- Cross frame in a drone's narrow tail cone. It also stiffens the rear landing fin below and steadies the front of a motor controller's tray.
- Datum: the ground under the fin, on the centre line.
- Cone: the inside is nearly elliptical, 85 mm wide, from 278 to 366 mm up.
- Fin: hollow, from the cone down to a 6 mm sole whose top is 10 mm up. At this frame its inside is about 8 mm wide at the cone and 13 mm at the widest.
- Tray: 44 mm wide and 2 mm thick, with its top 308 mm up. It slides in from behind.
- Controller on the tray: 35 mm wide and 19 mm high. Its front end reaches into the frame, and all its cooling air comes through here from ahead.
- Landing load at the foot: 41 N up and 10 N sideways.
- 120 needed each year.

One flat piece can do all three jobs, so I cut frame and fin post together from 6 mm plywood by laser. No joint is then needed where the fin meets the cone.

The post follows the fin's inside with 0.1 mm for glue on each side, measured at the closer face. The fin tapers and the laser cuts square, so the gap opens to as much as 0.6 mm at the other face, and the glue must fill that. At its narrowest the post is about 7 mm wide, so 41 N presses it with only 1 MPa. The fin's skins are bonded to it and share the side load.

The window is 38 x 33 mm. It leaves 1.5 mm beside the controller and 7.5 mm above it, and most of the air goes through that gap along the controller; the rest passes under the tray. A slot of 44.3 x 2.3 mm crosses the window and holds the tray's edges, yet lets it slide out to the rear. About 18 mm of wood remains on each side of the slot.

The part in OpenSCAD (millimetres):

```openscad
// Fin frame. Reaches down the fin to its foot. Its slot holds the controller's tray, and its window leads the cooling air along the controller.

$fn = 96;

SHELL = 1.5;
GLUE = 0.1;  // the bond line under a skin
DRAFT = 1.5;  // the tool's draft
LIP = 0.5;  // the radius inside a trailing edge

// The fin in its own frame: x along the span, y along the chord
FIN_LEAD = [[0, 0], [306, 222]];  // x, leading edge
FIN_TRAIL = [[0, 280], [306, 317]];  // x, trailing edge
FIN_THICKNESS = [[0, 20], [306, 12]];  // x, thickness inside the skins
FIN_LENGTH = 306;
FIN_AT = [0, 1476, 310];

ESC = [35, 84, 19];
FRAME = 6;
FIN_FRAME_Y = 1712;
ESC_TRAY = [44, 36, 148, 2];
ESC_TRAY_Z = 308;

HULL_ROOM = [41.902, 278.69, 365.696];  // half width, bottom and top of the room in the fuselage
HULL_POWER = 2.09;  // the superellipse's exponent at the frame

ARCH_STEPS = 120;
eps = 0.1;

// Half of a superellipse that leans in from its feet by the draft.
function arch(half, high, n) = [
    for (k = [0 : ARCH_STEPS - 1])
        let (
            c = cos(k * 180 / ARCH_STEPS),
            s = sin(k * 180 / ARCH_STEPS),
            r = pow(pow(abs(c), n) + pow(s, n), -1 / n)
        )
        [(half - tan(DRAFT) * high * r * s) * r * c, high * r * s]
];

// Half the thickness of a NACA four-digit section of chord 1.
function ordinate(u, thickness) =
    5 * thickness * (0.2969 * sqrt(u) - 0.126 * u - 0.3516 * pow(u, 2) + 0.2843 * pow(u, 3) - 0.1036 * pow(u, 4));

// The height of a skin's inner face.
function panel_z(x, y) =
    let (
        lead = lookup(x, FIN_LEAD) + SHELL,
        trail = lookup(x, FIN_TRAIL) - SHELL - LIP,
        u = min(max((y - lead) / (trail - lead), 0), 1)
    )
    ordinate(u, lookup(x, FIN_THICKNESS)) + LIP * u;

// The largest section that fits the fuselage on both faces of a frame.
module frame_outline() {
    w = HULL_ROOM[0] - GLUE;
    z0 = HULL_ROOM[1] + GLUE;
    z1 = HULL_ROOM[2] - GLUE;
    points = arch((z1 - z0) / 2, w, HULL_POWER);
    polygon([
        for (side = [1, -1], p = points)
            [side * p[1], (z0 + z1) / 2 + side * p[0]]
    ]);
}

module window(width, height, z, radius) {
    translate([0, z])
        offset(r = radius)
            square([width - 2 * radius, height - 2 * radius], center = true);
}

// The part of the frame that reaches down between the fin's skins.
module post() {
    y = FIN_FRAME_Y - FIN_AT[1];
    spans = concat([for (x = [10 : 20 : 290]) x], [FIN_LENGTH - FRAME - 0.1]);
    rows = [
        for (x = spans)
            [min(panel_z(x, y - FRAME / 2), panel_z(x, y + FRAME / 2)) - GLUE, FIN_AT[2] - x]
    ];
    polygon(concat(
        rows,
        [for (i = [len(rows) - 1 : -1 : 0]) [-rows[i][0], rows[i][1]]]
    ));
}

// A plywood frame across the fuselage; its sketch is x and height.
linear_extrude(height = FRAME, center = true)
    difference() {
        union() {
            frame_outline();
            post();
        }
        window(ESC[0] + 3, 33, ESC_TRAY_Z + 10, 3);
        window(ESC_TRAY[0] + 0.3, ESC_TRAY[3] + 0.3, ESC_TRAY_Z - ESC_TRAY[3] / 2, 0.2);
    }
```
